This part carries the drive of a transfer switch and the near end of its contact decks, and hangs both on two cabinet rails.

Datum: the drive shaft's axis, seen from the rear, x right, y up.

- Rails, 4 mm behind drive and decks: M8 screws from the rear at (-75, 40), (80, 40) and (80, -215); their front side is out of reach.
- Hanging screw for assembly at (60, 40): shoulder 8 × 5 mm, head 13 mm, 8 mm drop, at most 451 N.
- Shaft bush, 22 mm outside, pressed in.
- Drive pillars, M8: x -95 and 92, y -97 and 140. Deck tie rods, M8: (114, ±76).
- Three position switches round the shaft, above, left and below, 41 mm out, two M3 screws each: one 5.15 mm nearer the shaft and 11.1 mm clockwise of the switch's middle, the other as far the opposite way.
- Wires leave by an M20 grommet at (-55, 116).
- Loads: stuck contacts push shaft and decks apart with 2.3 kN; the hand lever gives 150 N × 0.3 m = 45 N·m, with the hand 0.3 m in front of the plate; the drive's weight, about 16 kg, hangs 0.17 m in front of it.
- Limits: cabinet rail at x = -109; live copper from x = 150, 14 mm of air.
- 200 a year.

Shaft, decks and position switches must keep their places to each other, so one plate carries them all. It is 4 mm mild steel, the depth between drive and rails, laser cut and zinc plated.

The bush's 22 mm seat is bored after the laser, in one set-up with the M3 threads, because a press fit needs a rounder hole than a laser leaves and the switches must stand true to the shaft. Even the push of stuck contacts gives only about 2300/(22 × 4) = 26 N/mm² there.

The main field, 207 × 253 mm, takes the pillars. A tab reaches to x = 126 for the tie rods, 24 mm from live copper. A leg 44 mm wide runs down to the lower rail. With 255 mm between the mounts, the lever's 45 N·m puts 176 N on the leg: 176 × 110/1291 = 15 N/mm² at its root. The hand also pushes 0.3 m in front of the plate. Up or down, that tips the drive with another 45 N·m and bends the leg flat: 176 × 110/117 = 165 N/mm² if the leg takes it alone. The drive's weight bends the leg the same way as a push down: 16 × 9.81 × 0.17 = 27 N·m, which puts 106 N more on the leg. Together that is 282 × 110/117 = 265 N/mm², and mild steel yields at 235. This and not the 15 is what the leg must be judged by, and alone it fails. The decks, held at their far end too, take a share, but how much is not worked out. So the leg, drawn 44 mm wide, must be widened to 80 mm, from x = 22 to 102: 282 × 110/213 = 146 N/mm² even without the decks.

The rail points have 10.5 mm holes for M8 weld nuts. A keyhole with a 15 mm entry and an 8.4 mm slot hangs the switch while it is bolted on.

CAD program (FreeCAD, mm):

```python
"""Back plate. Carries the drive, and the decks' near end."""

import math

import FreeCAD as App
import Part
from FreeCAD import Vector

SWITCH_X = 120
POLE_PITCH = 120
POLES = [(k - 1.5) * POLE_PITCH for k in range(4)]
TIE_XS, TIE_Z = [POLES[0] - 76 + 2 * k * POLE_PITCH for k in range(3)], 76
CLAMP_DROP = 215
PLATE_T = 4
MOUNT_RISE = 40
HANGER_XS = (-190, 318)
HANGER_D = 8
HANGER_HEAD = (13, 3.1)
HANGER_DROP = 8
DRIVE_X, STEP = -250, 90
DRIVE_XS, DRIVE_ZS = (-105, 102), (-105, 148)  # the main field's edges from the shaft
PILLAR = 16
PILLARS = [(x, z) for x in (DRIVE_XS[0] + 10, DRIVE_XS[1] - 10) for z in (DRIVE_ZS[0] + PILLAR / 2, DRIVE_ZS[1] - PILLAR / 2)]
DRIVE_MOUNTS = [(-75, MOUNT_RISE), (80, MOUNT_RISE), (80, -CLAMP_DROP)]
SHAFT_SEAT = 22
POSITIONS = [180 + k * STEP for k in (-1, 0, 1)]  # of the position switches round the shaft: above, left and below
MODULE = 2
WHEEL_TEETH = 96
PINION_TEETH = 20
MOTOR_RISE = MODULE * (WHEEL_TEETH + PINION_TEETH) / 2
AUX_R = 41
AUX_HOLES = [(-5.15, -11.1), (5.15, 11.1)]
WIRE_EXIT = (-55, MOTOR_RISE)
CLEAR = {3: 3.4, 4: 4.5, 5: 5.5, 6: 6.6, 8: 9, 10: 11, 12: 13.5}
GLAND_HOLE = {20: 20.3, 40: 40.3}  # for metric glands and grommets, EN 62444
WELD_NUT_HOLE = 10.5


def patch(xs, ys):
    """A rectangular plate between two x and two y."""
    return Part.makeBox(xs[1] - xs[0], ys[1] - ys[0], PLATE_T, Vector(xs[0], ys[0], 0))


def discs(places, d):
    return [Part.makeCylinder(d / 2, PLATE_T + 2, Vector(x, y, -1)) for x, y in places]


def keyhole(x):
    """Drops over a hanger screw's head."""
    r, head_r = (HANGER_D + 0.4) / 2, (HANGER_HEAD[0] + 2) / 2
    low = MOUNT_RISE - HANGER_DROP
    neck = low + math.sqrt(head_r**2 - r**2)  # where the slot meets the head's hole
    a, b = Vector(x + r, neck, -1), Vector(x + r, MOUNT_RISE, -1)
    c, d = Vector(x - r, MOUNT_RISE, -1), Vector(x - r, neck, -1)
    outline = Part.Wire([
        Part.LineSegment(a, b).toShape(),
        Part.Arc(b, Vector(x, MOUNT_RISE + r, -1), c).toShape(),
        Part.LineSegment(c, d).toShape(),
        Part.Arc(d, Vector(x, low - head_r, -1), a).toShape(),
    ])
    return Part.Face(outline).extrude(Vector(0, 0, PLATE_T + 2))


def aux_holes():
    turned = [App.Rotation(Vector(0, 0, 1), a).multVec(Vector(AUX_R + x, y, 0)) for a in POSITIONS for x, y in AUX_HOLES]
    return [(p.x, p.y) for p in turned]


tie_x, leg_x = SWITCH_X + TIE_XS[0] - DRIVE_X, DRIVE_MOUNTS[2][0]
tie_end, tie_side = tie_x + 12, TIE_Z + 13
leg_xs, leg_end = (2 * leg_x - DRIVE_XS[1], DRIVE_XS[1]), -CLAMP_DROP - 14

piece = patch(DRIVE_XS, DRIVE_ZS)
piece = piece.fuse(patch((0, tie_end), (-tie_side, tie_side)))
piece = piece.fuse(patch(leg_xs, (leg_end, 0))).removeSplitter()

# the outer corners are rounded, the inner ones stay sharp
corners = [
    (DRIVE_XS[0], DRIVE_ZS[0]),
    (DRIVE_XS[0], DRIVE_ZS[1]),
    (DRIVE_XS[1], DRIVE_ZS[1]),
    (tie_end, -tie_side),
    (tie_end, tie_side),
    (leg_xs[0], leg_end),
    (leg_xs[1], leg_end),
]
middles = [Vector(x, y, PLATE_T / 2) for x, y in corners]
piece = piece.makeFillet(3, [e for e in piece.Edges if any(e.CenterOfMass.distanceToPoint(m) < 0.01 for m in middles)])

holes = discs([*PILLARS, (tie_x, -TIE_Z), (tie_x, TIE_Z)], CLEAR[8])
holes += discs(DRIVE_MOUNTS, WELD_NUT_HOLE)
holes.append(keyhole(HANGER_XS[0] - DRIVE_X))
holes += discs([(0, 0)], SHAFT_SEAT)
holes += discs(aux_holes(), 3)
holes += discs([WIRE_EXIT], GLAND_HOLE[20])  # for the drive's wires

result = piece.cut(holes)
Part.show(result)
```
